The deck is the floor of a small cart behind a walking toy robot that school pupils build. 50,000 a year, indoor use.

Places are from the middle of the front edge, x sideways and y rearward.

- Robot body: a 1.5 mm steel angle screwed on from below at (±7.5, 5) and (0, 17.5).
- Axle hanger: a 1 mm steel strip, 52 x 15 mm, below, centred on (0, 60). Screws at (-17.5, 55) and (17.5, 65); it also needs support at the two opposite corners.
- These five screws are ST2.2 x 7 mm. No point may come through the top.
- Battery holder: 32 x 58 mm, on top, centred on (5, 52.5). Two ST2.9 screws at (5, 34) and (5, 71) reach 7.5 mm below the top face.
- Wheel hubs begin 43.5 mm from the middle.
- Free area takes other kit parts on a 5 mm grid with ST2.2 screws.
- Loads: 45 N down on the holder; 15 N forward on the body, 57 mm above the deck.

Everything meets this plate through small screws, so the screws set its shape. I mould it in ABS, 75 x 90 x 2 mm, which clears the wheel hubs by 6 mm a side.

Two millimetres gives a screw two and a half turns of thread, enough for light kit parts. But the 7 mm screws of the angle and the hanger would come out through the top, so seven bosses 4.5 mm high hang below the grid holes that carry the angle and the hanger. With the plate they give 6.5 mm of depth, and the longest reach, 6 mm through the hanger, ends inside. The holder's screws get 7 mm bosses, 9 mm deep in all.

The grid holes are 1.8 mm pilots, with a second grid set between the first. Holes that would crowd the holder's screws are left out. There are also four windows, 5 x 10 mm.

The section across two windows is the weakest. The body's push gives 15 N x 58 mm = 870 N mm there, over 27.7 mm³: 31 MPa, against about 40 MPa for ABS.

The model, in FreeCAD:

```python
"""Deck. The model's origin is the middle of the plate's underside, with y rearward and z up: the front edge is y = -45.

The y places of the angle's screws, the axle and the holder count from the robot's crank shaft, DECK_FRONT ahead of the front edge;
those of the windows count from the origin.
"""

import math
import FreeCAD as App
import Part
from FreeCAD import Vector

GRID = 5
GRID_HOLE = 1.8  # pilot for ISO 7049 ST2.2 screws
BOSS_D = 4.4
DECK_BOSS_H = 4.5
LEAD_IN = 0.3
DRAFT, FINE_DRAFT = 1, 0.6
DECK_W = 75
DECK_L = 90
DECK_T = 2
DECK_FRONT = 19.5
WINDOW_W, WINDOW_L, WINDOW_X, WINDOW_Y = 5, 10, 30, 25
ANGLE_DECK_SCREWS = [(-7.5, DECK_FRONT + 5), (7.5, DECK_FRONT + 5), (0, DECK_FRONT + 17.5)]  # x and y
HANGER_HOLES = [(-17.5, -5), (17.5, 5), (-17.5, 5), (17.5, -5)]  # about the axle; the first two take screws
AXLE_Y = DECK_FRONT + 60
HOLDER_X, HOLDER_Y = GRID, DECK_FRONT + 52.5  # one hole left of the deck's middle
HOLDER_PITCH = 37
HOLDER_PILOT, HOLDER_BOSS_D, HOLDER_BOSS_H = 2.3, 5.8, 7
HOLDER_SCREWS = [(HOLDER_X, HOLDER_Y + end * HOLDER_PITCH / 2) for end in (-1, 1)]


def tan(degrees):
    return math.tan(math.radians(degrees))


def grid_holes(width, length):
    """A plate's hole centres about its middle: the 5 mm grid, and a second grid between its holes."""
    columns, rows = round(width / GRID), round(length / GRID)
    return [((i - (columns - 1 - k) / 2) * GRID, (j - (rows - 1 - k) / 2) * GRID)
            for k in (0, 1) for i in range(columns - k) for j in range(rows - k)]


def circle(diameter, x, y):
    return Part.Wire(Part.makeCircle(diameter / 2, Vector(x, y, 0)))


def rounded_rectangle(width, length, radius, x=0, y=0):
    """A wire about (x, y), with rounded corners."""
    u, v = width / 2 - radius, length / 2 - radius
    arcs = [Part.makeCircle(radius, Vector(x + a, y + b, 0), Vector(0, 0, 1), 90 * i, 90 * i + 90)
            for i, (a, b) in enumerate([(u, v), (-u, v), (-u, -v), (u, -v)])]
    edges = []
    for i, arc in enumerate(arcs):
        before = arcs[i - 1]
        edges += [Part.makeLine(before.valueAt(before.LastParameter), arc.valueAt(arc.FirstParameter)), arc]
    return Part.Wire(edges)


def perforated(outline, holes):
    """The outline's face with a grid hole at each of these places."""
    return Part.makeFace(outline + [circle(GRID_HOLE, x, y) for x, y in holes], "Part::FaceMakerBullseye")


def widening(length):
    """How much a drafted pin or shaft gains in diameter over this length."""
    return 2 * length * tan(FINE_DRAFT)


def boss(diameter, height, hole):
    """A screw boss that hangs under z = 0"""
    base = Vector(0, 0, -height)
    tube = Part.makeCone(diameter / 2 - height * tan(DRAFT), diameter / 2, height, base)
    tube = tube.cut(Part.makeCone((hole + widening(height)) / 2, hole / 2, height, base))
    rims = [e for e in tube.Edges if abs(e.CenterOfMass.z + height) < 0.01]
    return tube.makeChamfer(LEAD_IN, [min(rims, key=lambda e: e.Length)])


middle = DECK_FRONT + DECK_L / 2
windows = [(i * WINDOW_X, j * WINDOW_Y) for i in (-1, 1) for j in (-1, 1)]
holder = [(x, y - middle) for x, y in HOLDER_SCREWS]
seats = [(x, y - middle) for x, y in ANGLE_DECK_SCREWS] + [(x, AXLE_Y + y - middle) for x, y in HANGER_HOLES]
holes = [(x, y) for x, y in grid_holes(DECK_W, DECK_L)
         if all(abs(x - u) > WINDOW_W / 2 or abs(y - v) > WINDOW_L / 2 for u, v in windows)
         and all(math.dist((x, y), place) > GRID for place in holder)]
outline = [rounded_rectangle(DECK_W, DECK_L, 1.5)]
outline += [rounded_rectangle(WINDOW_W, WINDOW_L, 0.4, x, y) for x, y in windows]
outline += [circle(HOLDER_PILOT, x, y) for x, y in holder]
seat, holder_boss = boss(BOSS_D, DECK_BOSS_H, GRID_HOLE), boss(HOLDER_BOSS_D, HOLDER_BOSS_H, HOLDER_PILOT)
deck = perforated(outline, holes).extrude(Vector(0, 0, DECK_T))
bosses = [seat.translated(Vector(x, y, 0)) for x, y in seats]
bosses += [holder_boss.translated(Vector(x, y, 0)) for x, y in holder]

result = deck.fuse(bosses).removeSplitter()
Part.show(result)
```
